Inside the robot's hollow arms runs a cable bundle 16 mm thick. We need something that holds it in mid-air, away from the walls, while the arms swing. It goes in from outside, since a hand can reach in to tie the bundle, but not to turn a spanner. Each place has an M16 hole tapped right through a boss, with a flat seat of 30 mm diameter around it. Take the seat as datum: the boss ends 23 mm further in, and the bundle's centre lies 108 mm in. An ordinary cable tie fixes the bundle. At the fifth place, on the wrist, the boss ends 20 mm in and the bundle may run beside the post; the seat lies 26 mm deep in a 30 mm bore, so the tool must work from the end. Allow 50 N across the tip. Five per robot, 2,000 a year.

A post that screws in from outside meets the access problem, so everything beyond the thread must pass an M16 hole. The shank is therefore 12 mm thick. It ends 100 mm from the seat, where the bundle rests against its tip, and a 5.5 mm cross hole 7 mm from the end takes the tie.

50 N at the tip bends the shank where it leaves the thread: 50 × 78 / 170 mm³ = 23 MPa. Strength is no issue, so I choose free-cutting steel 11SMnPb30, which turns quickly at 2,000 a year. The slender bar is turned against the tailstock.

The thread is 18 mm long and ends 22 mm from the seat, about where the bosses do. A relief of 13 mm diameter lets the 26 mm head sit flat. The head has two flats, 22 mm apart and open at the top, so a slotted socket can turn it even in the deep bore.

The model, in CadQuery:

```python
"""Cable post."""

import cadquery as cq

POST_LENGTH = 100
POST_FLATS = 22
TIE_HOLE = 5.5
END_CHAMFER = 1

# half section: (radius, z)
profile = [
    (0, -POST_LENGTH),
    (6 - END_CHAMFER, -POST_LENGTH),
    (6, -POST_LENGTH + END_CHAMFER),
    (6, -22),
    (8, -22),
    (8, -4),
    (6.5, -4),
    (6.5, 0),
    (13, 0),
    (13, 6 - END_CHAMFER),
    (13 - END_CHAMFER, 6),
    (0, 6),
]
post = cq.Workplane("XZ").polyline(profile).close().revolve(360, (0, 0, 0), (0, 1, 0))

# cable tie hole
tie = cq.Workplane("XZ", origin=(0, 0, 7 - POST_LENGTH)).circle(TIE_HOLE / 2).extrude(6.5, both=True)

# spanner flats
flats = (
    cq.Workplane("XY", origin=(0, 0, 1.5))
    .pushPoints([(0, s * (POST_FLATS / 2 + 5)) for s in (-1, 1)])
    .rect(40, 10)
    .extrude(5.5)
)

result = post.cut(tie).cut(flats)
```
